- Holds a clear sight tube against a metal bowl under air pressure, shields it from knocks, and stops the bowl's latch.
- Heights are below the pipe axis, depths forward from the bowl's axis, all in mm.
- Sight tube: 9.6 wide, heights 61.9 to 109, front face at depth 25. The level must be visible from 64.3 to 102.7.
- Bowl: radius up to 16.9, but no more than 11.5 from height 115.5 down. A pad 9.7 wide runs down behind the tube from 52 to 117, up to depth 19.5. Two Ø6.2 bosses with holes for M3 screws end at depth 21.5, at heights 58.6 and 112.3.
- Latch: 12 wide, depth 21.7 to 25.8, sliding down from above. Its lower end must stop at 53.9.
- Load: 16 bar in the tube's 44 × 5 channel pushes forward with up to 350 N; proof is 1.5 times that.
- Coolant and solvent splashes, 0 to 45 °C.
- 40,000 a year, two per unit.

Pressure tries to push the tube's front outward, so the frame acts as a beam between its two screws. A flat strip with a window would bend. I give it side walls 10.3 mm deep and about 1.3 mm thick, which also guard the tube's flanks. With the full 350 N spread over the 44 mm channel, screws 53.7 mm apart and the walls alone counted: 350 × (53.7/4 − 44/8) / (2 × 1.3 × 10.3² / 6) = 60 MPa. Glass-filled polyamide carries that and is injection moulded in one piece; the 90 MPa at proof is to be tested.

The window is 38.5 × 4.8 mm. The 1.5 mm front overlaps the tube by 2.4 mm on each side and holds it there.

Hollow posts round the screws meet the bowl's bosses at depth 21.5. The screws therefore clamp post on boss, and don't squeeze the clear plastic.

The upper end wall, 1.9 mm thick, is the latch's stop. Behind it the frame is open, because the bowl's pad runs through there. This opening flares by 4°, so that the mould's steel faces shut without rubbing.

The part in CadQuery (millimetres):

```python
"""Sight frame.

Origin in the middle of the window, on the front face: height 83.5, depth 26.5. x points up, z forward.
Heights among the constants count from the pipe axis and are negative.
"""

import math
import cadquery as cq

DRAFT = 0.7
SHUT_OFF = 4
PAD_Y = 21.5
PAD_W = 9.8
PAD_END = -117
LATCH_END = -51.2
LATCH_PULL = 2.7
FRAME_Y, FRAME_W, FRAME_T, FRAME_DEEP, FRAME_TOP, FRAME_END = 26.5, 12.8, 1.5, 10.3, LATCH_END - LATCH_PULL, -118.6
SIGHT_SCREWS = (-58.6, -112.3)
WINDOW_Z = -83.5
WINDOW_W = 4.8
WINDOW_L = 38.5
BOSS_D = 6.2


def pin(d, z0, z1, x=0, y=0, draft=0):
    """An upright round pin from z0 to z1, thinner toward z1 by its draft."""
    r, h = d / 2, abs(z1 - z0)
    direction = cq.Vector(0, 0, math.copysign(1, z1 - z0))
    return cq.Solid.makeCone(r, r - h * math.tan(math.radians(draft)), h, cq.Vector(x, y, z0), direction)


def flared(x0, x1, width, z0, z1, draft):
    """A rectangular block from z0 to z1, wider toward z1 by its draft."""
    grow = 2 * abs(z1 - z0) * math.tan(math.radians(draft))
    return (
        cq.Workplane("XY", origin=((x0 + x1) / 2, 0, z0))
        .rect(x1 - x0, width)
        .workplane(offset=z1 - z0)
        .rect(x1 - x0 + grow, width + grow)
        .loft(ruled=True)
    )


def frame_mouth():
    """The frame's open end, behind the wall on which the latch stops; flared for the mould's shut-off"""
    top = FRAME_TOP - WINDOW_Z
    return flared(top - 2.5, top + 1, PAD_W + 0.3, PAD_Y - FRAME_Y, -FRAME_DEEP, SHUT_OFF)


top, end = FRAME_TOP - WINDOW_Z, FRAME_END - WINDOW_Z
screws = [(z - WINDOW_Z, 0) for z in SIGHT_SCREWS]

outline = cq.Sketch().rect(top - end, FRAME_W).vertices("<X").fillet(1.6).reset()
frame = (
    cq.Workplane("XY", origin=((top + end) / 2, 0, -FRAME_DEEP))
    .placeSketch(outline)
    .extrude(FRAME_DEEP, taper=DRAFT)
    .faces(">Z")
    .edges()
    .fillet(1)
)
frame = frame.cut(flared(PAD_END - WINDOW_Z - 0.2, top - 2, PAD_W + 0.2, -FRAME_T, -FRAME_DEEP - 1, DRAFT))
frame = frame.cut(frame_mouth())
for x, y in screws:  # the screws clamp through these
    frame = frame.union(cq.Workplane(obj=pin(BOSS_D, -FRAME_T, PAD_Y - FRAME_Y, x, y, draft=1)))

window = cq.Workplane("XY").rect(WINDOW_L, WINDOW_W).extrude(-FRAME_DEEP).edges("|Z").fillet(0.5)
holes = cq.Workplane("XY").pushPoints(screws).circle(1.6).extrude(-FRAME_DEEP)

result = frame.cut(window).cut(holes)
```
